This part gives the drive wheel of a 7.6 kg robotic mower its grip on wet grass, on slopes up to 15 degrees. It covers a glass-filled polypropylene rim, 37 mm wide and 73 mm in radius at its crown. The axle stands 84 mm above the lawn, and the wheel housing's roof passes 87 mm from the axle. Counting outward from the rim's inner edge, a round cap of 138 mm sits with its edge at 40 to 42 mm and must stay free to snap in and out. At worst one wheel carries the whole 75 N of weight, and the motor's peak torque is 4 N·m. Mud, sun and fertiliser are normal. We need 40,000 a year.

A separate rubber tyre would have to be stretched on and could creep round the rim. I mould TPE straight over the polypropylene wheel, so no one fits it and nothing slips. It also wraps both edges of the rim, with lips reaching in to a radius of 71 mm on the inner side and 70 mm on the outer, which hold it sideways even where the bond fails.

The tread is 7 mm thick at the crown, with a radius of 80 mm, and lugs 4 mm high bring it to the 84 mm that the axle height asks. That leaves 3 mm to the housing's roof. There are two rows of twelve lugs, staggered by half a pitch, so one bites every 15 degrees.

The mould parts between the two rows. Each lug is 5.4 mm wide there and tapers toward its side by 3.5 to 4 degrees, so both halves pull straight off the tread. The outer lugs run down over the shoulder, to grip when the wheel sinks in. The outer lip stops at a radius of 69.7 mm, just clear of the cap. It overhangs by 1.3 mm the ring of steel that shuts on the rim's edge, so that ring is a separate insert, drawn once the outer half has left the tread, and the lip stretches by 2% to let it go.

The model, in FreeCAD:

```python
"""Tyre. z runs outward along the axle from the middle of the mower; the rim's inner edge lies at z = 136."""

import math
import FreeCAD as App
import Part
from FreeCAD import Vector

TYRE_Y, TYRE_PART_Y, TYRE_R, LUG_R, LUG_N = (135, 178), 158, 80, 84, 12
RIM_R = 73
CAP_D = 138
UP = Vector(0, 0, 1)


def tan(degrees):
    return math.tan(math.radians(degrees))


def prism(points, direction):
    """The polygon through points, extruded along direction."""
    return Part.Face(Part.makePolygon(points + points[:1])).extrude(direction)


def block(length, width, x, z0, z1, draft):
    """A bar along x, centred on x and width wide at z0. Its sides narrow by draft degrees on the way to z1."""
    start = x - length / 2
    a = width / 2
    b = a - abs(z1 - z0) * tan(draft)
    corners = [Vector(start, -a, z0), Vector(start, a, z0), Vector(start, b, z1), Vector(start, -b, z1)]
    return prism(corners, Vector(length, 0, 0))


def across(profile, y0, y1):
    """A side view, extruded from y0 to y1."""
    return prism([Vector(x, y0, z) for x, z in profile], Vector(0, y1 - y0, 0))


(inner, outer), mid = TYRE_Y, TYRE_PART_Y
seat = [(CAP_D / 2 + 0.8, outer), (CAP_D / 2 + 0.7, outer - 3), (RIM_R - 2, outer - 3), (RIM_R - 2, outer - 5), (RIM_R - 0.2, outer - 5), (RIM_R, mid), (RIM_R - 0.3, inner + 1), (RIM_R - 2, inner + 1), (RIM_R - 2, inner)]
outer_lug = across([(76, mid - 0.5), (LUG_R, mid - 0.5), (LUG_R - 0.4, 171), (81, 176.8), (74.5, 177.6), (76, 170)], -5, 5).common(block(40, 5.4, 80, mid - 0.5, outer, 4))
inner_lug = across([(76, mid + 0.5), (LUG_R, mid + 0.5), (LUG_R - 1, inner + 1), (76, inner + 1)], -5, 5).common(block(40, 5.4, 80, mid + 0.5, inner, 3.5))

# The tyre's section, closed by the rounded outer shoulder
section = [*seat, (TYRE_R - 1.5, inner), (TYRE_R - 0.6, inner + 1), (TYRE_R, mid), (TYRE_R - 0.3, outer - 6)]
points = [Vector(r, 0, z) for r, z in section]
edges = [Part.LineSegment(a, b).toShape() for a, b in zip(points, points[1:])]
shoulder_end = Vector(TYRE_R - 6.3, 0, outer)
edges.append(Part.Arc(points[-1], Vector(TYRE_R - 2.1, 0, outer - 1.7), shoulder_end).toShape())
edges.append(Part.LineSegment(shoulder_end, points[0]).toShape())
tyre = Part.Face(Part.Wire(edges)).revolve(Vector(0, 0, 0), UP, 360)

lugs = [outer_lug.rotated(Vector(0, 0, 0), UP, 360 / LUG_N * k) for k in range(LUG_N)]
lugs += [inner_lug.rotated(Vector(0, 0, 0), UP, 360 / LUG_N * (k + 0.5)) for k in range(LUG_N)]

result = tyre.fuse(lugs).removeSplitter()
Part.show(result)
```
